- Leads a servo's cable out of its case, protects it from the edge and resists tugs.
- Cable: three 1.5 mm wires side by side, 4.5 x 1.5 mm overall, threaded through before soldering.
- Datum: the case's outer face and the cable's centre line.
- The wall is 1.5 mm thick. Its opening, 6.0 wide and 2.7 high, is split between two case parts that close over the grommet.
- Behind the wall, 3 mm is free before the circuit board's edge.
- Outside, it may project 6 mm.
- The cable is bent and pulled in every direction, in dry use.
- 30,000 a year.

Because the case closes over it in two halves, the grommet can have a shoulder on both sides of the wall and never needs to be pulled through. A 7.7 x 4.7 mm flange lies outside and a 7.8 x 4.4 mm collar inside, so a tug either way meets rubber wider than the opening.

The neck between them is 6.0 x 3.0 mm. The case presses its height to 2.7 mm, leaving 0.6 mm of rubber above and below the wires. The passage is 4.3 x 1.3 mm, already 0.2 mm tight on them, so the clamped neck grips the cable.

Outside the flange a boot tapers over 3.6 mm, from 5.9 x 3.2 to 5.5 x 2.6 mm. It eases the bend where the wires leave. In all it projects 4.9 mm.

EPDM is moulded with the parting along the cable's plane, so the neck isn't stretched over steel; a flat slide forms the passage.

The part in CadQuery (millimetres):

```python
"""Grommet. Along Z, from the case's outer face."""

import cadquery as cq

SEAM_WALL = 1.5
WIRE_D = 1.5
FLANGE_W, FLANGE_H, FLANGE_T, FLANGE_R = 7.7, 4.7, 1.3, 0.7
BOOT_ROOT, BOOT_TIP, BOOT_L, BOOT_BLEND = (5.9, 3.2), (5.5, 2.6), 3.6, 0.4
NECK_W, NECK_H, COLLAR_W, COLLAR_H, COLLAR_T = 6.0, 3.0, 7.8, 4.4, 1.2
SLEEVE_W, SLEEVE_H = 3 * WIRE_D - 0.2, WIRE_D - 0.2  # the way through the grommet is tight on the wires


def rounded(wide, high, r):
    return cq.Sketch().rect(high, wide).vertices().fillet(r)


def level(z):
    return cq.Workplane("XY").workplane(offset=z)


flange = (
    cq.Workplane("XY")
    .placeSketch(rounded(FLANGE_W, FLANGE_H, FLANGE_R))
    .extrude(FLANGE_T)
    .faces(">Z")
    .edges()
    .fillet(0.25)
)
boot = (
    level(FLANGE_T)
    .placeSketch(
        rounded(*BOOT_ROOT, 0.8),
        rounded(*BOOT_TIP, 0.8).moved(cq.Location(cq.Vector(0, 0, BOOT_L))),
    )
    .loft()
)
# the boot's root outline on the flange
root = cq.selectors.BoxSelector(
    (-BOOT_ROOT[1] / 2 - 0.1, -BOOT_ROOT[0] / 2 - 0.1, FLANGE_T - 0.1),
    (BOOT_ROOT[1] / 2 + 0.1, BOOT_ROOT[0] / 2 + 0.1, FLANGE_T + 0.1),
)
grommet = flange.union(boot).edges(root).fillet(BOOT_BLEND)

# neck and inner collar
neck = cq.Workplane("XY").placeSketch(rounded(NECK_W, NECK_H, 0.3)).extrude(-SEAM_WALL)
collar = level(-SEAM_WALL).placeSketch(rounded(COLLAR_W, COLLAR_H, 0.5)).extrude(-COLLAR_T)
sleeve = cq.Workplane("XY").slot2D(SLEEVE_W, SLEEVE_H, 90).extrude(FLANGE_T + BOOT_L, both=True)

result = grommet.union(neck).union(collar).cut(sleeve)
```
